Robotic fingertips need a soft, grippy front that can be replaced when worn. This one fits a printed nylon core.

Datum: the fingertip's joint, y toward the hand's back, z along the finger. The core has a ledge at z = 17.5, and a 4 mm inside radius leads from it into the front face. This lies at about y = -5.5 up to z = 32, then turns over a 3 mm radius and slopes backward and up, at 24° to the y axis. From that face a rib stands out to y = -9.5. It is 3.6 mm wide, runs from z = 21.5 to 30 and tapers a little. At z = 17.5 the core's outside is 14.6 mm wide and reaches forward to y = -12.2, and the surfaces should meet flush there. The whole tip ends at z = 44.5. Objects press on it with 5 N in normal use and 28 N at worst, also sideways. Hands, dust and some grease touch it. 300 are needed a year.

Grease and skin contact point to NBR, and a solid piece this thick is best pressed in a mould. A simple split mould is affordable at 300 a year.

The outside carries on the core's surface, swells to about y = -16 where the finger touches, and closes over the end, so an object meets rubber from the front and from above. In front of the rib there are about 3.7 to 5.9 mm of rubber to give way.

The back follows the core's face, with a pocket for the rib that is 0.05 mm larger all round for glue. The rib takes sideways pushes that would otherwise peel the joint. A pin in the mould forms the pocket, and the rib's taper lets it draw. A worn pad is cut off and a new one glued on.

The part in FreeCAD (millimetres):

```python
"""Medium tip pad."""

import math

import FreeCAD as App
import Part
from FreeCAD import Vector

TIP_L = {"Short": 40.5, "Medium": 44.5, "Long": 51}
PAD_FROM, PAD_RIB_W, GLUE_GAP = 17.5, 3.6, 0.05


def tip_rows(length):
    """A fingertip from its pivot: straight at first, then with a fixed bend toward the palm."""
    rows = [(-6, 7.2, -11.8, 5.3, 3.4), (5, 7.3, -11.8, 5.3, 3.4), (length * 0.38, 7.3, -12.2, 4.4, 2.8), (length - 19, 7.4, -14.3, 2.5, 2.6),
            (length - 12, 7.1, -15.8, -1.6, 2.5), (length - 6.3, 6.2, -15.2, -4.2, 2.3), (length - 2.8, 4.6, -13.2, -5.6, 2.2),
            (length - 0.6, 2.5, -11, -7, 2), (length, 0.8, -9.6, -8.2, 2)]
    return [(z, -half, half, y0, y1, n) for z, half, y0, y1, n in rows]


def box(x0, x1, z0, z1, r, y):
    """A rectangular wire with rounded corners, in the (x, z) plane at y."""
    k = r * (1 - math.sqrt(0.5))

    def line(a, b):
        return Part.LineSegment(Vector(a[0], y, a[1]), Vector(b[0], y, b[1])).toShape()

    def arc(a, b, c):
        return Part.Arc(Vector(a[0], y, a[1]), Vector(b[0], y, b[1]), Vector(c[0], y, c[1])).toShape()

    return Part.Wire([
        line((x0 + r, z0), (x1 - r, z0)),
        arc((x1 - r, z0), (x1 - k, z0 + k), (x1, z0 + r)),
        line((x1, z0 + r), (x1, z1 - r)),
        arc((x1, z1 - r), (x1 - k, z1 - k), (x1 - r, z1)),
        line((x1 - r, z1), (x0 + r, z1)),
        arc((x0 + r, z1), (x0 + k, z1 - k), (x0, z1 - r)),
        line((x0, z1 - r), (x0, z0 + r)),
        arc((x0, z0 + r), (x0 + k, z0 + k), (x0 + r, z0)),
    ])


def even(rows, count):
    """Rows at even steps, on curves that pass through the given ones and never overshoot them."""
    steps = [math.hypot(b[0] - a[0], max(abs(v - u) for u, v in zip(a[1:5], b[1:5]))) for a, b in zip(rows, rows[1:])]
    rates = [[(v - u) / h for u, v in zip(a, b)] for a, b, h in zip(rows, rows[1:], steps)]
    slopes = [rates[0], *([2 * p * q / (p + q) if p * q > 0 else 0 for p, q in zip(a, b)] for a, b in zip(rates, rates[1:])), rates[-1]]
    out = []
    for i in range(count):
        s, k = i * sum(steps) / (count - 1), 0
        while k < len(steps) - 1 and s > steps[k]:
            s, k = s - steps[k], k + 1
        t, h = s / steps[k], steps[k]
        out.append([(1 + 2 * t) * (1 - t) ** 2 * a + t * (1 - t) ** 2 * h * p + t * t * (3 - 2 * t) * b + t * t * (t - 1) * h * q
                    for a, b, p, q in zip(rows[k], rows[k + 1], slopes[k], slopes[k + 1])])
    return out


def section(row, count):
    """A closed superelliptic spline."""
    z, x0, x1, y0, y1, n = row
    fine = []
    for k in range(721):
        angle = math.radians(45 + k / 2)
        c, s = math.cos(angle), math.sin(angle)
        r = (abs(c) ** n + abs(s) ** n) ** (-1 / n)
        fine.append(Vector((x0 + x1) / 2 + (x1 - x0) / 2 * c * r, (y0 + y1) / 2 + (y1 - y0) / 2 * s * r, z))
    run = [0]
    for a, b in zip(fine, fine[1:]):
        run.append(run[-1] + (b - a).Length)
    points, i = [], 0
    for k in range(count):
        s = run[-1] * k / count
        while run[i + 1] <= s:
            i += 1
        points.append(fine[i] + (fine[i + 1] - fine[i]) * ((s - run[i]) / (run[i + 1] - run[i])))
    curve = Part.BSplineCurve()
    curve.interpolate(Points=points, PeriodicFlag=True, Parameters=[float(k) for k in range(count + 1)])
    return Part.Wire([curve.toShape()])


def skin(rows, levels, count):
    # solid, not ruled, not closed, degree up to 8
    return Part.makeLoft([section(row, count) for row in even(rows, levels)], True, False, False, 8)


def pad_zone(length):
    """The part of a fingertip that is rubber: its front and its end."""
    corners = [(-22, PAD_FROM), (-5.2, PAD_FROM), (-5.7, length - 12.5), (9, length - 6), (9, length + 5), (-22, length + 5)]
    points = [Vector(-10, y, z) for y, z in corners]
    zone = Part.Face(Part.makePolygon(points + points[:1])).extrude(Vector(20, 0, 0))
    for (y, z), r in ((corners[1], 4), (corners[2], 3)):
        zone = zone.makeFillet(r, [e for e in zone.Edges if (e.CenterOfMass - Vector(0, y, z)).Length < 0.001])
    return zone


def pad_rib(length, play=0, back=-4):
    """The core's rib inside the pad."""
    low, high, half = PAD_FROM + 4 - play, length - 14.5 + play, PAD_RIB_W / 2 + play
    return Part.makeLoft([box(-half + draft, half - draft, low + draft, high - draft, 0.8, y)
                          for y, draft in ((back, 0), (-9.5 - play, 0.25))], True, True)


length = TIP_L["Medium"]

pad = skin(tip_rows(length), 20, 16)
pad = pad.common(pad_zone(length))
pad = pad.cut(pad_rib(length, GLUE_GAP))

result = pad
Part.show(result)
```
